Design the member that ties two hull flanges together along an underwater vehicle and carries its outside equipment.

- Datum: the middle of the hull's length.
- It lies on a flat on each flange, with one M5 thread, 13 mm deep, 192 mm either side of the middle.
- Connector bodies stand on the same flats from 202 mm outward.
- Brackets with M5 screws must fit anywhere along it, on its outer face and its flanks, and be moved later without drilling.
- Worst load: a hauled handle pulls outward with 185 N at 80 mm ahead of the middle and 185 N at 60 mm behind it, both 60 mm to one side of the part's mid-line.
- The hull tube takes the water's end thrust; this part doesn't.
- Fresh and sea water, rinsed after use.
- Mass counts, as people lift the vehicle.
- Twelve a year.

Brackets that move without drilling call for a slot on every face, and standard slotted section already has them. I use 20 × 20 mm profile in 6063-T6, sawn to length, so no tooling is paid for.

At 402 mm it ends 201 mm from the middle, 1 mm short of the nearest connector body.

Taken as resting on its two end screws, 384 mm apart, it sees its largest moment at the aft pull: 175 N × 132 mm = 23 N m. The section modulus is about 725 mm³, which gives 32 MPa, low for this alloy. A piece weighs 0.19 kg. The pull also tips the rail on its flats: 370 × 69 / 9 = 2.8 kN on the two end screws. The twist is to be tested.

Each end has a 5.5 mm through hole and a counterbore 6.1 mm deep. That puts the screw head on the core. A head on the slot's thin lips would bend them.

CAD program (CadQuery, mm):

```python
"""Rail."""

import cadquery as cq

BOW = -1
STERN = 1
ENDS = (BOW, STERN)
CLEAR = {3: 3.4, 4: 4.5, 5: 5.5}
RAIL_SCREW_X = 192
RAIL, RAIL_L, RAIL_CORE = 20, 402, 4.2
RAIL_SLOT = [(3.1, 10), (3.1, 8.2), (5.5, 8.2), (5.5, 6.5), (2.9, 3.9)]
RAIL_SEAT = (9.525, RAIL / 2 - RAIL_SLOT[-1][1])  # the screw bears on the core, not on the lips


def mirrored(half):
    return [*half, *[(-a, b) for a, b in reversed(half)]]


def rail_outline():
    side = [(RAIL / 2 - 1, RAIL / 2), *mirrored(RAIL_SLOT), (1 - RAIL / 2, RAIL / 2)]
    return [p for turn in (lambda a, b: (a, b), lambda a, b: (-b, a), lambda a, b: (-a, -b), lambda a, b: (b, -a)) for p in (turn(*q) for q in side)]


def make_rail():
    return (
        cq.Workplane("YZ")
        .polyline(rail_outline())
        .close()
        .moveTo(0, 0)
        .circle(RAIL_CORE / 2)
        .extrude(RAIL_L / 2, both=True)
        .copyWorkplane(cq.Workplane("XY", origin=(0, 0, RAIL / 2)))
        .pushPoints([(end * RAIL_SCREW_X, 0) for end in ENDS])
        .cboreHole(CLEAR[5], *RAIL_SEAT)
    )


result = make_rail()
```
